Two folding blades must be joined to a drone's rotor shaft. Datum: top face of the upper bearing, z up.

- Shaft: 1.99 mm, ends at z 13.5. From z 2 upward it has a flat 0.6 mm from the axis. A 1.3 mm cross hole at z 10.5, square to the flat, takes a 1.2 x 8 screw.
- The hub rests on the bearing's inner ring, 3 mm outside. A fixed neck of radius 5.1 mm ends at z 0.5, and the rotor may sink 0.05 mm.
- Blade eyes: 4.4 mm thick, radius 6.1 mm, bore 4.2 mm, 10.2 mm from the axis, lower face above z 8.2. More than 5.5 mm from its pivot a blade dips below its eye.
- Blades swing freely, about 93° each way, then stop.
- A cap comes down on z 12.8, held by a 1.7 x 6 screw over each pivot. Round each screw its lower face has a recess 4.1 mm wide and 0.5 mm deep.
- Load at 4,170 rpm: 20 mN m, 1.3 N lift, about 15 N outward pull per blade.
- 400,000 a year.

Torque and lift take separate paths. A D-shaped bore on the shaft's flat carries the 20 mN m; the cross screw, right through the shaft, carries the 1.3 N of lift. PA6 is tough enough for thread-forming screws and for a blade strike.

Each blade turns on a 4 mm post. The 15 N pull shears about 11 mm² round the screw's hole, or 1.4 MPa. The posts rise 0.5 mm past the cap's face, so the cap supports their tops. Even without that support the pull, 2.3 mm above the plate, would bend a post to only 5.6 MPa; moist PA6 yields at about 40 MPa. Between plate and cap the eyes have 4.6 mm, so tightening the screws cannot clamp them.

A block between the posts is the blades' stop. It ends 0.2 mm short of the eyes and thickens round the cross screw.

The plate is 2 mm thick with ends of 4.8 mm radius, inside the 5.5 mm where a blade starts to dip. The stem ends at z 0.9, clear of the neck, and only a nose of 1.5 mm radius goes down to the bearing ring.

CAD program (build123d, mm):

```python
"""Hub. Stem, lower plate, two blade posts, and the block between them that stops the blades.
The upper bearing's top face, z 0 in the brief, lies at z 43 here."""

import math
from build123d import *

DRAFT = 0.8  # degrees, on the stem, the posts and the block
LEAN = math.tan(math.radians(DRAFT))
PLAY = 0.1  # half of it lies between the nose and the bearing's inner ring
PILOT_R = 0.68
BOSS_R = 1.9
LEAD_IN = 0.4
NECK_Z = 43.5
TUBE_TOP_Z = 43
SHAFT_D = 2
SHAFT_FLAT = 0.6
FLAT_Z = 45
HUB_NOSE_Z = TUBE_TOP_Z + PLAY / 2
PIVOT_X, HUB_HALF = 10.2, 4.8
HUB_PLATE_Z = 49.2
BLADE_SEAT_Z = 51.2
CAP_Z = 55.8
CROSS_SCREW_Z = 53.5
CROSS_SCREW_D = 1.2
BLADE_POST_R = 2
EYE_R = 6.1
BLOCK_HALF, CROSS_BOSS_HALF = 3.5, 4.4


def pairs(*places):
    """Each place on the right, and its twin on the left."""
    return [(side * x, y) for x, y in places for side in (1, -1)]


def corners(points, inset):
    """For each corner of an anticlockwise outline moved in by inset: its place, the ways in and out, and the angle turned."""
    flat = [Vector(p[0], p[1]) for p in points]
    for before, here, after in zip([flat[-1], *flat], flat, [*flat[1:], flat[0]]):
        way_in, way_out = (here - before).normalized(), (after - here).normalized()
        inward = Vector(-way_in.Y - way_out.Y, way_in.X + way_out.X) / (1 + way_in.dot(way_out))
        yield here + inward * inset, way_in, way_out, math.atan2(way_in.cross(way_out).Z, way_in.dot(way_out))


def outline(points, z=0, inset=0):
    """A closed wire at height z through points (x, y) or (x, y, corner radius)."""
    runs = []
    for point, (at, way_in, way_out, turn) in zip(points, corners(points, inset)):
        at += Vector(0, 0, z)
        if len(point) == 2:
            runs.append([at])
            continue
        radius = max(point[2] - math.copysign(1, turn) * inset, 0.3)
        back = radius * math.tan(abs(turn) / 2)
        runs.append([at - way_in * back, at + (way_out - way_in).normalized() * radius * (1 / math.cos(turn / 2) - 1), at + way_out * back])
    edges = []
    for run, following in zip(runs, [*runs[1:], runs[0]]):
        edges += [Edge.make_three_point_arc(*run)] if len(run) == 3 else []
        edges += [Edge.make_line(run[-1], following[0])] if (run[-1] - following[0]).length > 1e-5 else []
    return Wire(edges)


def tiers(points, *levels):
    """A solid through the outline at each level (z, inset)."""
    return Solid.make_loft([outline(points, z, inset) for z, inset in levels], ruled=True)


def block(points, root, tip, inset=0, lean=LEAN):
    """A drafted prism that has its outline at height root, and narrows toward tip."""
    return tiers(points, (root, inset), (tip, inset + abs(tip - root) * lean))


def rect(x0, x1, y0, y1, *radius):
    return [(x0, y0, *radius), (x1, y0, *radius), (x1, y1, *radius), (x0, y1, *radius)]


def cone(radius, root, tip, at=(0, 0), lean=LEAN):
    """A drafted round that has its radius at height root, and narrows toward tip."""
    plane = Plane((*at, root), x_dir=(1, 0, 0), z_dir=(0, 0, tip - root))
    if not lean:
        return Solid.make_cylinder(radius, abs(tip - root), plane)
    return Solid.make_cone(radius, radius - abs(tip - root) * lean, abs(tip - root), plane)


def pin(radius, z0, z1, at=(0, 0)):
    return cone(radius, z0, z1, at, 0)


def pilot(mouth, floor, at=(0, 0)):
    """A screw's pilot hole with its lead-in."""
    return [cone(PILOT_R, mouth, floor, at, 0.01), cone(PILOT_R + 0.25, mouth, mouth + math.copysign(0.4, floor - mouth), at, 0.75)]


def cut(*shapes):
    add(list(shapes), mode=Mode.SUBTRACT)


def hub_bore():
    """Round at its mouth, then a ramp up to the flat that fits the shaft's."""
    radius, flat = SHAFT_D / 2 + 0.02, SHAFT_FLAT + 0.02
    key = Solid.extrude(Plane.YZ.offset(-SHAFT_D) * Face(outline([(SHAFT_D, FLAT_Z - 0.5), (SHAFT_D, CAP_Z), (flat, CAP_Z), (flat, FLAT_Z + 0.9)])), (2 * SHAFT_D, 0, 0))
    return (pin(radius, TUBE_TOP_Z, CAP_Z) - key).fuse(cone(radius + 0.2, TUBE_TOP_Z, TUBE_TOP_Z + LEAD_IN, lean=0.6))


with BuildPart() as part:
    with BuildSketch(Plane.XY.offset(HUB_PLATE_Z)):
        SlotCenterToCenter(2 * PIVOT_X, 2 * HUB_HALF)
    extrude(amount=BLADE_SEAT_Z - HUB_PLATE_Z)
    fillet(part.edges().group_by(Axis.Z)[0], 0.6)
    add([cone(3.1, HUB_PLATE_Z, NECK_Z + 0.4), pin(1.5, HUB_NOSE_Z, NECK_Z + 0.4)])
    reach = PIVOT_X - EYE_R - 0.2
    add([block(rect(-x, x, -y, y), BLADE_SEAT_Z, CAP_Z) for x, y in ((reach, BLOCK_HALF), (BOSS_R, CROSS_BOSS_HALF))])
    with Locations(*pairs((PIVOT_X, 0))):
        add(cone(BLADE_POST_R, BLADE_SEAT_Z, CAP_Z + 0.5))
        cut(*pilot(CAP_Z + 0.5, HUB_PLATE_Z))
    cut(hub_bore())
    with BuildSketch(Plane.XZ):
        with Locations((0, CROSS_SCREW_Z)):
            Circle(0.4 * CROSS_SCREW_D)
    extrude(amount=HUB_HALF, both=True, mode=Mode.SUBTRACT)

result = part.part
```
